An actuator's outer tube floats a few millimetres; this piece on its rear end works two limit switches and keeps the tube from turning (7.7 N m). z = 0 is the tube's rear end, z forward.

- Tube: 30 outside, 26 inside, six ribs 3 wide leaving 23 between them; outside groove 28.8 across, z = 6.75 to 10.
- Nut: 25.7 across, slotted for the ribs, must stop at z = 4. A 19 mm safety nut reaches on to z = −0.5.
- Steel washer: 26 across, at z = −7. It must stop your piece after 4 mm, with 6600 N.
- Plungers: at −y, tips 16.8 from the axis, at z = 2.9 and 11.1, 3.8 either side of the middle. They open at 0.9 and bottom at 2.6. One opens 1.5 mm in, the other 1.75 out.
- Housing: pockets at +x and −x, 4.4 wide, from 17.2 to 22 off the axis, ending at z = 18.5.

100,000 a year.

Stop, key, cam and snap fit go into one acetal moulding, which slides well on plungers and housing.

A 3 mm floor closes the tube's end and leaves 4 mm to the washer. On it a ring, 4 high and slotted for the tube's ribs, stops the nut and takes the tube's torque. At 6600 N it sees 6600 / 164 = 40 MPa. The 20 mm hole clears the safety nut.

Two lugs, 41 across and 4 wide, run in the pockets: 7.7 N m / (2 × 18.9 mm) = about 200 N each. They end at z = 14, which leaves the tube 4.5 mm outward.

The cam's crest stands 18.8 from the axis at z = 7, midway between the plungers. It presses them by 2.0, short of their 2.6. Its 35° flanks leave both free at rest.

Four barbs, 0.55 high, snap into the tube's groove. Windows through the floor let the mould form their catches without slides.

The part in build123d (millimetres):

```python
"""Switch cam. Rear stop for the nut, key to the housing and cam for both switches.

z = 0 is the cam's rear face, 3 mm behind the tube's rear end, so heights here are 3 more than those counted from the tube.
"""

import math
from build123d import *

ROOT_R = 0.8  # the radius in the corners of the housing's pockets; the lugs' front edges are rounded to match
TUBE_D = 30
TUBE_BORE = 26
KEYS = 6
KEY_W = 3
KEY_D = 23
KEY_PLAY = 0.35
CAM_D, CAM_L, CAM_FLOOR, CAM_HOLE_D, CAM_TEETH_L = 33.4, 19, 3, 20, 4
CAM_HILL, CAM_CREST, CAM_TOP, CAM_RAMP, CAM_W = 10, 18.8, 1.2, 35, 12  # the crest presses a plunger in by 2
LUG_R, LUG_W, LUG_L = 20.5, 4, 14
BARBS, BARB_ARC, BARB_L, BARB_H, WINDOW, WINDOW_R = (45, 135, 225, 315), 27, 3, 0.55, (4.6, 9), 16.2
SHUT_OFF = 3  # the lean of faces on which a mould's halves shut


def tan(degrees):
    return math.tan(math.radians(degrees))


def polar(radius, degrees):
    return radius * math.cos(math.radians(degrees)), radius * math.sin(math.radians(degrees))


def half_section(*points):
    """Radius and height of a round piece about Z."""
    with BuildSketch(Plane.XZ) as section:
        Polygon(*points, align=None)
    return section.sketch


def drafted(outline, start, end, angle):
    """An outline on the XY plane, extruded from the height start to end; it narrows by the angle, or widens if that is negative."""
    with BuildPart() as prism:
        extrude(Pos(0, 0, start) * outline, amount=abs(end - start), dir=(0, 0, end - start))
        walls = [f for f in prism.faces() if abs(f.normal_at().Z) < 0.5]
        draft(walls, Plane((0, 0, start), z_dir=(0, 0, end - start)), angle)
    return prism.part


def oblong(length, width, x=0, y=0, turn=0):
    with BuildSketch() as outline, Locations((x, y)):
        Rectangle(length, width, rotation=turn)
    return outline.sketch


def keyed_round(diameter, play):
    """A round outline with the outer tube's six ribs taken out of it."""
    with BuildSketch() as outline:
        Circle(diameter / 2)
        with PolarLocations((KEY_D - play) / 2, KEYS, start_angle=180 / KEYS):
            Rectangle(3, KEY_W + play, align=(Align.MIN, Align.CENTER), mode=Mode.SUBTRACT)
    return outline.sketch


def cam_windows():
    """The windows under the four barbs, through which the mould forms their catches."""
    return [drafted(oblong(*WINDOW, *polar(WINDOW_R, angle), angle), CAM_HILL, 0, -SHUT_OFF) for angle in BARBS]


r, top, half = CAM_D / 2, CAM_TOP / 2, LUG_L / 2
hill = [(-TUBE_D / 2, top + (CAM_CREST - TUBE_D / 2) / tan(CAM_RAMP)), (-CAM_CREST, top)]
with BuildPart() as track:
    with BuildSketch(Plane.YZ), Locations((0, CAM_HILL)):
        Polygon(*hill, *[(y, -z) for y, z in hill[::-1]], align=None)
    extrude(amount=CAM_W, both=True)
    add(Part() + [drafted(oblong(CAM_W, 2 * CAM_D), CAM_HILL, CAM_HILL + way * half, 0.5) for way in (-1, 1)], mode=Mode.INTERSECT)
bore, catch = TUBE_D / 2 + 0.04, TUBE_D / 2 - BARB_H
with BuildPart() as barb:
    revolve(half_section((catch, CAM_HILL), (bore + 0.5, CAM_HILL), (bore + 0.5, CAM_HILL + BARB_L), (bore + 0.1, CAM_HILL + BARB_L),
                         (catch + 0.02, CAM_HILL + 1)), Axis.Z, BARB_ARC)
with BuildPart() as lugs:  # their front edges clear the rounded corners of the shells' pockets
    add([drafted(oblong(2 * LUG_R, LUG_W), CAM_HILL, CAM_HILL + way * half, 0.5) for way in (-1, 1)])
    fillet(lugs.edges().filter_by(Axis.X).group_by(Axis.Z)[-1], ROOT_R)
with BuildPart() as cam:
    revolve(half_section((0, 0), (r - 0.2, 0), (r, CAM_HILL), (r - 0.1, CAM_L), (0, CAM_L)), Axis.Z)
    add(lugs.part)
    add(track.part)
    revolve(half_section((0, CAM_FLOOR), (bore, CAM_FLOOR), (bore + 0.13, CAM_L - 1), (bore + 0.5, CAM_L), (0, CAM_L)), Axis.Z,
            mode=Mode.SUBTRACT)
    add(cam_windows(), mode=Mode.SUBTRACT)
    with PolarLocations(0, len(BARBS), start_angle=BARBS[0] - BARB_ARC / 2):
        add(barb.part)
    add(drafted(keyed_round(TUBE_BORE - 0.3, KEY_PLAY), CAM_FLOOR, CAM_FLOOR + CAM_TEETH_L, 0.5))
    revolve(half_section((0, 0), (CAM_HOLE_D / 2, 0), (CAM_HOLE_D / 2 + 0.15, CAM_FLOOR + CAM_TEETH_L), (0, CAM_FLOOR + CAM_TEETH_L)), Axis.Z,
            mode=Mode.SUBTRACT)

result = cam.part
```
